- Catches a finished A5 book, up to 35 mm thick, in a kiosk's delivery box and brings it to the customer.
- x and y count from the cabinet's front corner, z from the deck.
- Clear side walls stand at x 398 and 746. They reach from y 6 to 190 and up to z 256.
- Two steel bars, 12 mm square and 348 mm long, are welded behind the slope, 30 and 225 mm up from its fold. The walls are screwed to their ends.
- The deck has M4 threads at (430, 36) and (714, 36), and a lead's grommet, 13 mm across, at (735, 46).
- The customer's flap shuts at y 10. Its lower edge lies at z 20, and fingers must get under it.
- A shutter reaches 63 mm from its pivot at y 100, z 240. When shut, it may leave less than 10 mm to the chute.
- Loads: a 1 kg book dropped in, and 100 N from a leaning hand.
- 12 a year.

The book should slide down by itself and stand ready behind the flap. One folded sheet makes the front lip, the floor and the slope.

The slope rises 235 mm over 116 mm, or 64°, so paper won't stick on it. It passes 7.7 mm from the shutter's edge. The floor is about 50 mm deep, which takes a 35 mm book.

Alone, the slope would bend by 29 mm under a hand's 100 N at its top, and open the gap at the shutter. The two bars behind it tie it to the walls. Over the 195 mm between them, the sheet gives only about 1 mm.

The lip is 32 mm high and stops the flap at y 10. A 120 × 15 mm slot through it reaches from z 7 to 22, so fingers can hook under the flap's edge.

I use 1.5 mm DC01, 348 mm wide to fill the space between the walls. Two 4.5 mm holes fix it to the deck, and a 14 mm hole clears the grommet. Hands reach in here, so the open edges are broken by 0.3 mm before folding.

The part in build123d (millimetres):

```python
"""Chute."""

import functools
from collections import Counter
from build123d import *

def grid(us, vs):
    return [(u, v) for u in us for v in vs]


def both(v, centre=0):
    return (centre - v, centre + v)


def oblong(us, vs, radius=0):
    return [(u, v, radius) for u, v in ((us[0], vs[0]), (us[1], vs[0]), (us[1], vs[1]), (us[0], vs[1]))]


CLEAR = {3: 3.4, 4: 4.5, 5: 5.5, 6: 6.6, 8: 9, 10: 11, 12: 13.5}
PANEL_T = 1.5
EDGE_BREAK = 0.3  # of the sheets' cut edges that lie open to the hand
PANE = 6
FLAP_HOLE = 10
BOX_X = (392, 752)
FLAP_PIVOT = (20, 232)
FLAP_BAR = 20
CHUTE = [(10, 32), (10, 0), (62, 0), (178, 235)]
BOX_INSIDE = (BOX_X[0] + PANE, BOX_X[1] - PANE)
CHUTE_SCREWS = grid((430, 714), [36])
FLAP_FACE = FLAP_PIVOT[0] - FLAP_BAR / 2
FINGER_SLOT = oblong(both(60, sum(BOX_X) / 2), (7, 22), 4)
FLAP_WAY = (735, 46)
WAYS = {"x": (1, 0, 0), "y": (0, 1, 0), "z": (0, 0, 1)}
CUT = Mode.SUBTRACT


def spot(axis, point, at):
    """The point whose coordinate on axis is at; the other two stand in the order x, y, z."""
    xyz = list(point[:2])
    xyz.insert("xyz".index(axis), at)
    return tuple(xyz)


def place(way, point, at, toward=None):
    """A place whose z axis looks along way ("+x", "-z", ...), with its x axis toward that direction."""
    axis = way[1]
    return Plane(spot(axis, point, at), x_dir=toward or WAYS["y" if axis == "x" else "x"], z_dir=Vector(WAYS[axis]) * int(way[0] + "1")).location


def facing(way, points, at):
    return [place(way, point, at) for point in points]


def rods(axis, points, d, span, mode=Mode.ADD):
    with Locations(*facing("+" + axis, points, sum(span) / 2)):
        Cylinder(d / 2, abs(span[1] - span[0]), mode=mode)


def holes(axis, points, d, span):
    rods(axis, points, d, span, CUT)


def outline(axis, at, points):
    """A sketch square to axis; a third number rounds that corner."""
    plane = {"x": Plane.YZ.offset(at), "y": Plane.XZ.offset(-at), "z": Plane.XY.offset(at)}[axis]
    with BuildSketch(plane) as sketch:
        Polygon(*[p[:2] for p in points], align=None)
        for u, v, *radius in points:
            if radius and radius[0]:
                fillet(sketch.vertices().sort_by_distance((u, v, 0))[0], radius[0])
    return sketch.sketch


def prism(axis, points, span, mode=Mode.ADD):
    extrude(outline(axis, min(span), points), amount=abs(span[1] - span[0]), dir=WAYS[axis], mode=mode)


def folded(axis, line, t, span, radius=None):
    """Sheet of thickness t to the left of line, folded at its corners."""
    radius = radius or t
    ways = [(Vector(*b) - Vector(*a)).normalized() for a, b in zip(line, line[1:])]
    face, back = [], []
    for p, a, b in zip(line, [ways[0], *ways], [*ways, ways[-1]]):
        shift, turn = Vector(-a.Y - b.Y, a.X + b.X) * (t / (1 + a.dot(b))), a.cross(b).Z
        radii = (0, 0) if abs(turn) < 1e-6 else (radius + t, radius) if turn > 0 else (radius, radius + t)
        face.append((*p, radii[0]))
        back.append((p[0] + shift.X, p[1] + shift.Y, radii[1]))
    prism(axis, face + back[::-1], span)


def break_edges(sheet, t, size):
    """Chamfers a sheet's outline and large openings on both sides; small holes and corner reliefs stay as cut. Size 0 leaves it as it comes off the laser."""
    sides = [face for face in sheet.faces() if face.area > 0.6 * t * sum(edge.length for edge in face.edges())]
    borders = Counter(edge for face in sides for wire in face.wires() if wire.length > 170 for edge in wire.edges())
    if size:
        chamfer([edge for edge, count in borders.items() if count == 1 and edge.length > 40], size)


@functools.cache
def make_chute(edge=EDGE_BREAK):
    with BuildPart() as chute:
        folded("x", CHUTE, PANEL_T, BOX_INSIDE)
        prism("y", FINGER_SLOT, (FLAP_FACE, FLAP_FACE + PANEL_T), CUT)
        holes("z", CHUTE_SCREWS, CLEAR[4], (0, PANEL_T))
        holes("z", [FLAP_WAY], FLAP_HOLE + 4, (0, PANEL_T))
        break_edges(chute, PANEL_T, edge)
    return chute.part


result = make_chute()
```
